- Holds a lift gearbox and a chain tensioner over a vehicle's floor plate.
- Datum: the gearbox's output axis, at the floor plate's top face.
- The gearbox hangs from its top face at z = 105 mm. It is 90 mm square and 95 mm deep, with a 50 mm pilot and M6 threads at ±27 mm both ways. Its 80 mm square motor leaves toward −x, 58 mm below that face.
- The chain runs at z = 139 mm. One strand pulls with up to 980 N; the idler takes up to 1.9 kN.
- The idler's axis is at x −81, y −16 mm in mid-travel and must move 24 mm in all along a line at 122.3° to x. An M10 T-nut holds it from below, 20 mm long, with an 11.7 mm rib.
- The tensioner is clamped from above.
- One per vehicle, 200 a year.

Gearbox and idler sit on one bent sheet, so the short chain run between them loads that sheet and not the floor. The shape is a top hat of 5 mm S235, laser-cut and folded, 156 mm long and open at both ends for the motor. It is 104 mm wide inside, which leaves 7 mm beside the gearbox.

The overall height is 110 mm, so the underside of the top meets the gearbox at 105 mm. The top has a 50.5 mm hole for the pilot and four holes for M6.

The strand's pull tips the saddle by 980 × 0.139 = 136 N m. Its four M8 screws stand 160 mm apart across and 118 mm along, so in the worse direction two of them share 1.2 kN.

The tensioner's slot is 44 × 12 mm: the nut's 20 mm plus 24 mm of travel. It follows the given line, and its sides keep the nut from turning while the screw is tightened from above.

The part in CadQuery (millimetres):

```python
"""Lift saddle. Carries the lift gearbox and the tensioner."""

import math
import cadquery as cq


def sin(degrees):
    return math.sin(math.radians(degrees))


def corners(x, y):
    return [(i * x, j * y) for j in (-1, 1) for i in (-1, 1)]


CLEAR = {3: 3.4, 4: 4.5, 5: 5.5, 6: 6.6, 8: 9, 10: 11, 12: 13.5}  # ISO 273 medium
FLOOR = 45
JACKS = [(-270, -234), (270, -234), (0, 298)]
CHAIN_PITCH = 12.7
JACK_TEETH = 19
PINION_TEETH = 15
PINION_AT, IDLER_AT, IDLER_SLOT = (165, 205), (84, 189), 24  # the slot runs along the chain's long straight, which so keeps its line; it takes up more than two pitches
T_NUT = (20, 22, 10)
T_SLOT = 12
GEARBOX_Z = 150
GEARBOX_PILOT = 50
GEARBOX_HOLES = corners(27, 27)
SADDLE_T, SADDLE_W, SADDLE_FOOT, SADDLE_X, SADDLE_HOLES = 5, 104, 93, (-109, 47), [(x, y) for y in (-80, 80) for x in (-90, 28)]
SADDLE_H = GEARBOX_Z + SADDLE_T - FLOOR


def pitch_radius(teeth):
    return CHAIN_PITCH / 2 / sin(180 / teeth)


def hat(width, height, foot, thick):
    """Outline of a top hat section with sharp bends: inside width, overall height, middle to the tip of a foot."""
    inner, outer, under = width / 2, width / 2 + thick, height - thick
    return [
        (-foot, 0), (-inner, 0), (-inner, under), (inner, under), (inner, 0), (foot, 0),
        (foot, thick), (outer, thick), (outer, height), (-outer, height), (-outer, thick), (-foot, thick),
    ]


def tangent(wheel, following):
    """Heading and length of the chain's straight between two sprockets, each given by centre, teeth and way round."""
    (a, m, s), (b, n, t) = wheel, following
    span, offset = math.dist(a, b), t * pitch_radius(n) - s * pitch_radius(m)
    return math.degrees(math.atan2(b[1] - a[1], b[0] - a[0]) - math.asin(offset / span)), math.sqrt(span**2 - offset**2)


IDLER_WAY = tangent((JACKS[1], JACK_TEETH, 1), (IDLER_AT, PINION_TEETH, -1))[0]


def bends(*heights):
    """Picks the edges at these heights, without the tips of the feet."""
    return lambda e: abs(e.Center().y) < SADDLE_FOOT - 1 and any(abs(e.Center().z - z) < 0.01 for z in heights)


saddle = (
    cq.Workplane("YZ")
    .workplane(offset=SADDLE_X[0])
    .polyline(hat(SADDLE_W, SADDLE_H, SADDLE_FOOT, SADDLE_T))
    .close()
    .extrude(SADDLE_X[1] - SADDLE_X[0])
)
# inside and outside of the bends
saddle = saddle.edges("|X").filter(bends(SADDLE_T, SADDLE_H - SADDLE_T)).fillet(SADDLE_T)
saddle = saddle.edges("|X").filter(bends(0, SADDLE_H)).fillet(2 * SADDLE_T)

holes = (
    cq.Workplane("XY")
    .circle(GEARBOX_PILOT / 2 + 0.25)
    .pushPoints(GEARBOX_HOLES)
    .circle(CLEAR[6] / 2)
    .pushPoints(SADDLE_HOLES)
    .circle(CLEAR[8] / 2)
    .extrude(GEARBOX_Z)
)
slot = (
    cq.Workplane("XY")
    .rect(IDLER_SLOT + T_NUT[0], T_SLOT)
    .extrude(GEARBOX_Z)
    .edges("|Z")
    .fillet(0.5)
    .rotate((0, 0, 0), (0, 0, 1), IDLER_WAY)
    .translate((IDLER_AT[0] - PINION_AT[0], IDLER_AT[1] - PINION_AT[1], 0))
)

result = saddle.cut(holes).cut(slot)
```
